- Carries a fruit crate (440 x 290 mm, 5 kg when full) on a single load cell, while a robot fills it.
- Datum: the crate's middle at the pan's top; x across, y to the rear.
- The cell's raised end touches the pan from x = 25 to 65, 30 mm wide, with two M4 threads at x = 37 and 52, y = 0.
- The platform that carries the cell lies 40 mm under the pan's lower face. Nothing but the cell may touch the pan.
- The cell's 5 mm lead runs back over the platform at x = -90; its top is 7.5 mm above the platform.
- A small fence is screwed to the front by two M4 screws at x = ±51, 19 mm down.
- The crate's floor has a recess 240 x 170 mm, 3 mm deep. Four feet, 10 mm across and 3 mm high, are glued on the pan at x = ±110, y = ±72; they stand in the recess and locate the crate.
- Room: x = ±169, 177 mm to the front, 167 mm to the rear.
- Wet fruit, juice and washing. 60 a year.

Juice and washing call for stainless steel, and 60 a year for laser cutting and bending. I use 2 mm sheet of 304.

The cell holds the pan off its middle, so most of the pan overhangs. A flat sheet would sag and drum. Four skirts, bent down 38 mm, stiffen it and also cover the cell. They end 4 mm above the platform, so the pan can't rest on it and falsify the weight. The corners are left open, which saves welding and lets water out.

The top is 270 x 300 mm. That carries the crate's floor well out toward its edges and stays inside the room on all sides.

The lead would touch the rear skirt, as it stands 7.5 mm high under a 4 mm gap. A notch 24 mm wide and 10 mm high clears it. Two 4.5 mm holes in the top take the cell's screws, and two in the front skirt the fence's. The cell's screws need button heads: these stand 2.2 mm high and lie in the crate's 3 mm recess, where the 4 mm heads of cap screws would lift the crate.

CAD program (CadQuery, mm):

```python
"""Weighing pan. The crate stands on z = 0."""

import cadquery as cq

PAN = (270, 300, 38)
PAN_T = 2
CELL_LEAD_X = -90
CLEAR = {2.5: 2.9, 3: 3.4, 4: 4.5, 5: 5.5, 6: 6.6, 8: 9, 10: 11}


def block(width, length, height, radius, z0):
    """A block along y that stands on z0, with its two long top edges rounded."""
    return (
        cq.Workplane("XY", origin=(0, 0, z0))
        .box(width, length, height, centered=(True, True, False))
        .edges("|Y and >Z")
        .fillet(radius)
    )


def folded(width, length, height, t, radius):
    """A bent strip along y, open below, with its top on z = 0; radius is that of the inside of its bends."""
    outside = block(width, length, height, radius + t, -height)
    inside = block(width - 2 * t, length, height - t, radius, -height)
    return outside.cut(inside)


CELL_SCREWS = (52, 37)
FENCE_SCREWS = (-51, 51)

w, d, h = PAN

side_walls = folded(w, d - 10, h, PAN_T, PAN_T)
end_walls = folded(d, w - 10, h, PAN_T, PAN_T).rotate((0, 0, 0), (0, 0, 1), 90)

cell_holes = (
    cq.Workplane("XY")
    .pushPoints([(x, 0) for x in CELL_SCREWS])
    .circle(CLEAR[4] / 2)
    .extrude(-PAN_T)
)
fence_holes = (
    cq.Workplane("XZ", origin=(0, -d / 2, 0))
    .pushPoints([(x, -h / 2) for x in FENCE_SCREWS])
    .circle(CLEAR[4] / 2)
    .extrude(-PAN_T)
)
# keeps the pan off the load cell's lead
lead_notch = (
    cq.Workplane("XY", origin=(CELL_LEAD_X, d / 2 - PAN_T, -h))
    .box(24, PAN_T, 10, centered=(True, False, False))
)

result = (
    side_walls.union(end_walls)
    .cut(cell_holes)
    .cut(fence_holes)
    .cut(lead_notch)
)
```
